- Holds a wire guide beside a welding-wire spool, so that the wire leaves the coil straight.
- Datum: the face of an 8 mm steel bracket, with an 11 mm hole under the post for an M10 × 25 screw from behind.
- The wire's line is parallel to the bracket, 62 mm above it. Its direction is set at assembly, tangent to the coil.
- The guide has an M12 × 1.5 thread, 20 mm long, and a 17 mm hexagon.
- The spool's cover comes within 40 mm of the post's axis.
- Allow 100 N of pull from the conduit that plugs into the guide.
- Shop air with welding dust. 300 wanted yearly.

Nothing here needs more than a length of bar with two threads. The post is 20 mm square 6061-T6, sawn to 76 mm, then drilled and tapped in a jig.

Square bar gives the guide's hexagon a flat seat, and its 20 mm matches the guide's thread. The cross hole is M12 × 1.5, right through at 62 mm, with 8 mm of bar left above it. The foot has an M10 thread 20 mm deep; the screw reaches 17 mm into it through the bracket.

A single screw is enough and lets the post be turned to the coil's tangent before it is tightened. A 100 N pull at 62 mm makes 6.2 N m, or about 5 MPa at the foot. The bar's half-width leaves ample room to the spool's cover.

The part in CadQuery (millimetres):

```python
"""Guide post."""

import math
import cadquery as cq

PITCH = {10: 1.5}
TAP_DRILL = {10: 8.5}
POINT = 140  # drill point

PAN_DEEP = 62
WIRE_OUT = PAN_DEEP
GUIDE_POST = 20
GUIDE_HIGH = WIRE_OUT + 14
GUIDE_FOOT, GUIDE_TAP = (10, 20), 12  # M10, 20 deep; M12 through

d, depth = GUIDE_FOOT
drill = TAP_DRILL[d]
drilled = depth + 3 * PITCH[d]
tip = drill / 2 / math.tan(math.radians(POINT / 2))

foot = (
    cq.Workplane("XZ")
    .polyline([
        (0, 0),
        (d / 2, 0),
        (d / 2, depth),
        (drill / 2, depth),
        (drill / 2, drilled),
        (0, drilled + tip),
    ])
    .close()
    .revolve(360, (0, 0), (0, 1))
)

tap = (
    cq.Workplane("YZ", origin=(0, 0, WIRE_OUT))
    .circle(GUIDE_TAP / 2)
    .extrude(GUIDE_POST, both=True)
)

result = (
    cq.Workplane("XY")
    .box(GUIDE_POST, GUIDE_POST, GUIDE_HIGH, centered=(True, True, False))
    .cut(foot)
    .cut(tap)
)
```
